Both tracks of a stair climber are tensioned at the tail, and a cross bar has to move the two idler axles together. The datum is the bar's middle.

It lies between two frame plates whose inner faces are 180 mm apart. At each end an M8 screw comes in through the idler's axle and a slot in the plate, and reaches 14 mm into the bar. The bar travels 6 mm either way along the slots. A fixed shaft of 19.05 mm runs parallel, 95 mm ahead. Two M6 screws, 110 mm long, push off it at 62 mm each side of the middle.

While the tension is being set, each track pulls with 0.3 kN at 117 mm from the middle. Afterwards the clamped plates hold the running load. The place gets wet. One per machine, 150 a year.

The bar has to push two axles evenly and serve as the nut for both kinds of screw. A plain round bar does this. I turn it from 15.875 mm stainless 304, cut to 180 mm so that it fills the space between the plates and squares them when the end screws are tight.

Each end has an M8 thread 17 mm deep for the 14 mm that the screw reaches. Two M6 cross holes go right through at ±62 mm. The pushing screws run in them, and the full bar diameter gives ample thread.

The cross holes are the weakest sections. While the tension is set, 0.3 kN acts 55 mm outboard of each, or 16.5 N·m. With the hole taken out, the section modulus is about 159 mm³, so the stress is 104 MPa, half of what 304 stands before it yields.

The part in build123d (millimetres):

```python
"""Idler bar."""

import math
from build123d import *

SIDES = (-1, 1)
PITCH = {3: 0.5, 4: 0.7, 5: 0.8, 6: 1, 8: 1.25, 10: 1.5}
BREAK = 0.5  # lead-in chamfers


def tan(degrees):
    return math.tan(math.radians(degrees))


INNER_Y = 90
IDLER_BAR_D = 15.875
JACK_Y = 62
TIE_TAP = 17


def upward(face):
    return face if face.normal_at().Z > 0 else -face


def outline(points):
    """A face through corners (x, y), or (x, y, r) where the corner is rounded."""
    face = upward(Face(Wire.make_polygon([p[:2] for p in points])))
    for p in points:
        if len(p) > 2:
            face = face.fillet_2d(p[2], [min(face.vertices(), key=lambda v: math.dist((v.X, v.Y), p[:2]))])
    return upward(face)


def steps(start, *sections):
    """The points (r, z) of a stepped shaft's outside; each section is (diameter, end z). Both ends are chamfered."""
    points, z = [], start
    for d, end in sections:
        points += [(d / 2, z), (d / 2, end)]
        z = end
    (r0, z0), (r1, z1) = points[0], points[-1]
    return [(r0 - BREAK, z0), (r0, z0 + BREAK), *points[1:-1], (r1, z1 - BREAK), (r1 - BREAK, z1)]


def turn(outside, inside=None):
    """Revolves a section about Z into the part being built; both lists run toward +Z."""
    inside = inside or [(0, outside[0][1]), (0, outside[-1][1])]
    revolve(Plane.XZ * outline(outside + inside[::-1]), Axis.Z)


def drill_point(d):
    return d / 2 / tan(59)


def tap_depths(m, depth):
    """For a thread of that depth: how far the tap and the drill go."""
    return depth + PITCH[m], depth + 3 * PITCH[m]


def tapped(m, depth, at, way):
    """Cuts a blind tapped hole into the part being built, from the point at, along way."""
    core, (thread, deep) = m - PITCH[m], tap_depths(m, depth)
    section = outline([(0, -1), (m / 2, -1), (m / 2, thread), (core / 2, thread), (core / 2, deep), (0, deep + drill_point(core))])
    add(Plane(at, z_dir=way) * Solid.revolve(Plane.XZ * section, 360, Axis.Z), mode=Mode.SUBTRACT)


def bore(d, depth, at, way):
    """Cuts a plain hole into the part being built."""
    add(Solid.make_cylinder(d / 2, depth, Plane(at, z_dir=way)), mode=Mode.SUBTRACT)


def tie_rod(d, length, m, depth):
    """A bar with a tapped hole in each end, about its middle."""
    turn(steps(-length / 2, (d, length / 2)))
    for k in SIDES:
        tapped(m, depth, (0, 0, k * length / 2), (0, 0, -k))


with BuildPart() as part:
    tie_rod(IDLER_BAR_D, 2 * INNER_Y, 8, TIE_TAP)
    for k in SIDES:
        bore(6, 2 * IDLER_BAR_D, (-IDLER_BAR_D, 0, k * JACK_Y), (1, 0, 0))

result = part.part
```
